A plastic hand knob needs a screw through it to clamp a camera mount. Take the underside of the screw's head as datum.

- Knob: a 5.005 to 5.08 mm bore from 0 to 3 mm, which must grip the screw, then a clear bore to 30 mm. Its hexagon socket behind the datum is 9.4 mm across flats and 8.4 deep, and turns the head.
- Mount: five plastic fingers with 5.2 mm holes, from 30 to 45.2 mm. They tilt on the screw.
- Nut: M5 x 0.8 cap nut, its thread running from 45.2 to 51.2 mm, closed at the end.

Clamping is about 110 N. The screw lives in seawater and is undone by hand many times. Yearly need: 100,000.

The nut is closed at 51.2 mm, so I stop the shank at 50: that engages 4.8 mm of thread, six turns, without touching the end. 110 N on an M5 core is under 10 MPa, so corrosion decides the material: stainless 316.

At this volume the bolt is cold headed and its thread and knurl are rolled. Only the last 10 mm are threaded, which leaves a plain 5 mm shank under the first three fingers. A 0.5 mm chamfer starts it in the nut.

Under the head, 3 mm of straight knurl stand at 5.14 mm. They bite the knob's bore by 0.06 to 0.135 on the diameter at their crests only, which is kinder to plastic than a plain oversize shank. The head is a hexagon 9 across flats and 3.5 high, which drops into the socket, with a dished top and a cross recess for a screwdriver.

CAD program (OpenSCAD, mm):

```openscad
/*
Bolt. M5, with an indented hexagon head, whose corners are chamfered, and a cross recess.

The underside of the head is at z = 0 and the shank runs down to z = -50: the brief's distances along the screw are -z here.
*/

$fn = 96;

// straight knurls of 0.3 pitch, drawn at their crests: only these bite, spreading a hole by 0.014
knurl_rise = 0.14;
knurl_l = 3;
bolt_d = 5;
bolt_l = 50;
bolt_point = 0.5;
bolt_head_h = 3.5;
bolt_af = 9;
crown_d = 8.2;
crown_angle = 20;
dish_d = 7.5;
dish_floor_d = 6;
dish_deep = 0.4;
cross_l = 5;
cross_w = 1.1;
cross_deep = 2.2;
eps = 0.01;

function lean(length, angle) = length * tan(angle);

module shank() {
    rotate_extrude()
        polygon([
            [0, -bolt_l],
            [bolt_d / 2 - bolt_point, -bolt_l],
            [bolt_d / 2, -bolt_l + bolt_point],
            [bolt_d / 2, eps],
            [0, eps]
        ]);
}

module knurls() {
    translate([0, 0, -knurl_l])
        cylinder(d = bolt_d + knurl_rise, h = knurl_l + eps);
}

module head() {
    cylinder(d = bolt_af / cos(30), h = bolt_head_h, $fn = 6);
}

module crown() {
    rotate_extrude()
        polygon([
            [crown_d / 2, bolt_head_h],
            [crown_d / 2 + 2, bolt_head_h - lean(2, crown_angle)],
            [crown_d / 2 + 2, bolt_head_h + eps],
            [crown_d / 2, bolt_head_h + eps]
        ]);
}

module dish() {
    rotate_extrude()
        polygon([
            [0, bolt_head_h + eps],
            [0, bolt_head_h - dish_deep],
            [dish_floor_d / 2, bolt_head_h - dish_deep],
            [dish_d / 2, bolt_head_h],
            [dish_d / 2, bolt_head_h + eps]
        ]);
}

module cross() {
    translate([0, 0, bolt_head_h - cross_deep])
        linear_extrude(cross_deep + eps) {
            square([cross_l, cross_w], center = true);
            square([cross_w, cross_l], center = true);
        }
}

module bolt() {
    difference() {
        union() {
            shank();
            knurls();
            head();
        }
        crown();
        dish();
        cross();
    }
}

bolt();
```
